A bag opener has an upper and a lower row of suction cups. Each row needs a carrier, and one design should serve both.

- Datum: the middle of the row.
- Four cup brackets sit on the front face, centred 45 and 125 mm either side. Each is 50 mm wide and held by two M4 screws 40 mm apart.
- When bag sizes change, the brackets must be reset to other places along the row, with a hex key only.
- The upper carrier is held from behind by two M4 screws 24 mm apart, the lower one from below by two M4 screws 40 mm apart. Both pairs are centred on the datum.
- Each cup pulls with up to 11 N, about 20 mm in front of the carrier.
- The carrier rides on a fast-moving head, so it should be light.
- People reach in daily to wipe the cups.
- 80 a year.

Brackets that change their places call for a slot, and screws that come from the front, from behind or from below call for slots on several sides. A stock 20 × 20 mm profile has one in each face. One bar then fits both rows with no drilled holes, and the M4 slot nuts can stand anywhere along it.

The length follows from the outer brackets: 125 mm plus half of 50 mm is 150 mm either side, so the bar is 300 mm long.

The load is small. Beyond the upper bar's screws, the two cups of one side bend it with 11 N × (113 + 33) mm = 1.6 N·m. A larger profile would only add mass to the head.

The slots are 5 mm wide at the mouth and 11.5 mm inside, which keeps the nuts captive. Their mouths are rounded to 0.5 mm, which is kinder to hands and cloths. The bar is sawn from 6063-T6 profile and the burr at both ends is brushed off. At 80 a year a special section would not pay.

CAD program (CadQuery, mm):

```python
"""Cup bar."""

import math
import cadquery as cq

CORE = {3: 2.5, 4: 3.3, 5: 4.2, 6: 5, 8: 6.8, 10: 8.5, 14: 12}
LIP_ROUND = 0.5
BAR_SIZE = 20
BAR_LENGTH = 300
BAR_SLOT, BAR_LIP, BAR_SLOT_DEPTH, BAR_CAVITY, BAR_WEB, BAR_CORNER = 5, 1.8, 6.5, 11.5, 1.5, 1.5


def t_slot(size, opening, lip, depth, cavity, web):
    """Corners of the slot in the +x face of a square profile cell."""
    face, slant = size / 2, web / math.sqrt(2)
    half = [(face, opening / 2), (face - lip, opening / 2), (face - lip, cavity / 2), (cavity / 2 + slant, cavity / 2), (face - depth, face - depth - slant)]
    return half + [(x, -y) for x, y in reversed(half)]


def slot_lips(body):
    """The sharp corners at which a profile's slots open into its four faces."""
    def is_lip(edge):
        across, out = sorted((abs(edge.Center().x), abs(edge.Center().z)))
        return abs(across - BAR_SLOT / 2) < 0.01 and abs(out - BAR_SIZE / 2) < 0.01

    return body.edges("|Y").filter(is_lip)


bar = (
    cq.Workplane("XZ")
    .rect(BAR_SIZE, BAR_SIZE)
    .extrude(BAR_LENGTH / 2, both=True)
    .edges("|Y")
    .fillet(BAR_CORNER)
)

slot = (
    cq.Workplane("XZ")
    .polyline(t_slot(BAR_SIZE, BAR_SLOT, BAR_LIP, BAR_SLOT_DEPTH, BAR_CAVITY, BAR_WEB))
    .close()
    .extrude(BAR_LENGTH / 2, both=True)
)
for angle in (0, 90, 180, 270):
    bar = bar.cut(slot.rotate((0, 0, 0), (0, 1, 0), angle))

bar = slot_lips(bar).fillet(LIP_ROUND)
bar = bar.faces(">Y").workplane(origin=(0, 0, 0)).hole(CORE[5])

result = bar
```
